Each control surface of an unmanned aircraft turns on two pins, one at each end. This part holds one pin and closes the surface's end to the air. Datum: the hinge axis; y aft.

- Pin: 4 mm steel, bonded in.
- Web: a flat plywood face at y −10, to which the part is bonded.
- Fixed skins: they run on past the web to y −5, about 7.5 mm above and below the axis at the closest.
- Surface: 15.9 mm tube at the axis, with skins tapering to an edge at y 52. It turns ±25°.
- Room along the axis: 7 mm from the surface's end to the next part, of which a 0.8 mm flange on the surface takes some.
- Load: 90 N fore and aft, on the pin about 4 mm inside the surface's end.
- It must fit both ends and all four surfaces.
- Quantity: 160 a year, outdoors at sea.

One piece can be both bearing post and end fairing. At 160 a year the shape is cheapest in PA12 powder, with no tool, and many fit in one build.

It is a flat plate 5.7 mm thick, with a foot. With the 0.8 mm flange that leaves 0.5 mm of running gap in the 7 mm of room. A powder part can come out 0.3 mm too thick, which still leaves 0.2 mm. A 6 mm plate would have only 0.2 mm to begin with, and could close the gap and bind the surface.

Ahead of the axis is a foot 14 mm high, bonded to the web. If it were only as long as the plate is thick, 90 N on 14 × 5.7 mm would be about 1 MPa, and its 8 mm offset would add 10 MPa at the foot's edge. But wood pulls apart across its grain at 2 to 7 MPa, so such a foot would tear the web's face, whatever the glue. So the foot runs 16 mm along the web, on ahead of the tube, and is hollowed to 16.5 mm diameter to clear it. On 14 × 16 mm the offset is 3 mm and the same sum gives 0.9 MPa in all. That takes the foot as stiff, though the hollow leaves it only 1.8 mm thick in the middle, so the bond is to be tested. Behind the axis the plate takes the wedge between the surface's skins, 0.4 mm larger above and below, and runs to y 52, so the end of the surface is hidden when it is level, but for the outer 0.4 mm of its 0.8 mm skins.

The pin's hole is 4.1 mm, which leaves room for adhesive. Powder prints such a hole a tenth or two small, so it is drilled out to size. The outline is symmetrical about the chord, so the same piece, turned over, serves left and right.

The model, in OpenSCAD:

```openscad
// Hinge bracket, drawn flat from the hinge axis: x runs aft (the brief's y), y up, and z inward along the axis.

$fn = 96;

FLAP_CHORD = 52;
FLAP_TUBE = [15.875, 0.7];
FLAP_WEDGE = asin(FLAP_TUBE[0] / 2 / FLAP_CHORD);
WEB_Y = -10;
SHROUD_Y = -5;
BRACKET_T = 5.7;  // a powder part may come out 0.3 thicker
FOOT_L = 16;  // along the web
PIN_D = 4;

function half(y, out = 0) = (FLAP_CHORD - y) * tan(FLAP_WEDGE) + out;

// The taper of a control surface between two distances from its hinge.
function wedge(start, end, out = 0) = [
    [start, -half(start, out)],
    [end, -half(end, out)],
    [end, half(end, out)],
    [start, half(start, out)]
];

corners = wedge(0, FLAP_CHORD, 0.4);

module bracket() {
    difference() {
        polygon(concat(
            [[WEB_Y, -7], [SHROUD_Y + 2, -7]],
            corners,
            [[SHROUD_Y + 2, 7], [WEB_Y, 7]]
        ));
        circle(d = PIN_D + 0.1);
    }
}

// runs on ahead of the surface's tube, and clears it
module foot() {
    difference() {
        translate([WEB_Y, -7])
            square([SHROUD_Y - WEB_Y, 14]);
        circle(d = FLAP_TUBE[0] + 0.6);
    }
}

union() {
    linear_extrude(BRACKET_T) bracket();
    linear_extrude(FOOT_L) foot();
}
```
